- Carries the mains inlet of a laboratory instrument in its plastic case, and is the meeting point for protective earth under IEC 61010-1.
- Datum: centre of the inlet; x across, y up, in mm.
- Inlet: C14 with fuses and switch, body 27.2 × 56, fixing holes at (±20, 0), flange in front of the plate.
- Case: base and top case each form half of a slot and close on each other at y 0. The slot runs from y −40 to 42. At its ends it is 56.5 wide and about 1.4 thick. Ribs behind the plate's side edges leave 50 free between the lower and the upper ones.
- Earth: one M4 terminal for the incoming conductor alone, a second for the bonds to other metal parts.
- Load: plugging in pushes with about 50 N, an estimate.
- Indoors, 5 to 40 °C. 1,500 a year.

Earth conductors must meet on metal, so a plastic panel would not do. I use 1.2 mm DC01 steel, laser cut, tumbled and zinc plated. It conducts, and M4 studs can be clinched into it.

The plate is a plain rectangle, 56 × 81.7 mm. It slides down into the base's half of the slot, and the top case closes over it with 0.3 mm to spare in height, so the plate itself needs no screws to the case.

The window is 28 × 57 mm and clears the inlet's body by about 0.5 mm. That leaves a 14 mm strip on each side for the inlet's screws. Taken as a beam over the 50 mm between the ribs, each strip carries 25 × 50 / 4 = 313 N·mm. Less its 3.4 mm hole, that gives 313 / (10.6 × 1.2² / 6) = 123 MPa, under the steel's yield of at least 140 MPa.

The holes for the two earth studs are at (±20, 34), above the inlet's screws and clear of its flange.

The model, in build123d:

```python
"""Inlet plate."""

from build123d import *

ADD = Mode.ADD
CUT = Mode.SUBTRACT
WALL = 3
SEAM = 74
FRAME_TOP = 119
FRAME_FOOT = 31
PLATE_T = 1.2


def pull(sketch, amount, draft=0, mode=ADD, on=Plane.XY):
    """Extrudes a sketch from a plane; it narrows by the draft on its way."""
    solids = [Solid.extrude(face, (0, 0, amount)) for face in sketch.faces()]
    if draft:
        solids = [s.draft([f for f in s.faces() if abs(f.normal_at().Z) < 0.5], Plane.XY, draft if amount > 0 else -draft) for s in solids]
    add([on * s for s in solids], mode=mode)


def prism(points, z0, z1, draft=0, r=0, grow=0, mode=ADD, on=Plane.XY):
    with BuildSketch() as s:
        Polygon(*points, align=None)
        if grow:
            offset(amount=grow, kind=Kind.INTERSECTION)
        if r:
            fillet(s.vertices(), r)
    pull(s.sketch, z1 - z0, draft, mode, on.offset(z0))


def block(x0, x1, y0, y1, *args, **more):
    prism([(x0, y0), (x1, y0), (x1, y1), (x0, y1)], *args, **more)


def posts(places, d, z0, z1, draft=0, mode=ADD, on=Plane.XY):
    with BuildSketch() as s:
        with Locations(*places):
            Circle(d / 2)
    pull(s.sketch, z1 - z0, draft, mode, on.offset(z0))


def holes(places, d, z0, z1, draft=0, on=Plane.XY):
    posts(places, d, z0, z1, draft, CUT, on)


EARTH_STUDS = [(-20, 34), (20, 34)]

with BuildPart() as p:
    block(-28, 28, FRAME_FOOT + WALL - SEAM, FRAME_TOP - WALL - 0.3 - SEAM, 0, PLATE_T, r=1)
    block(-14, 14, -28.5, 28.5, 0, PLATE_T, r=1, mode=CUT)
    holes([(-20, 0), (20, 0)], 3.4, 0, PLATE_T)
    holes(EARTH_STUDS, 4, 0, PLATE_T)

result = p.part
```
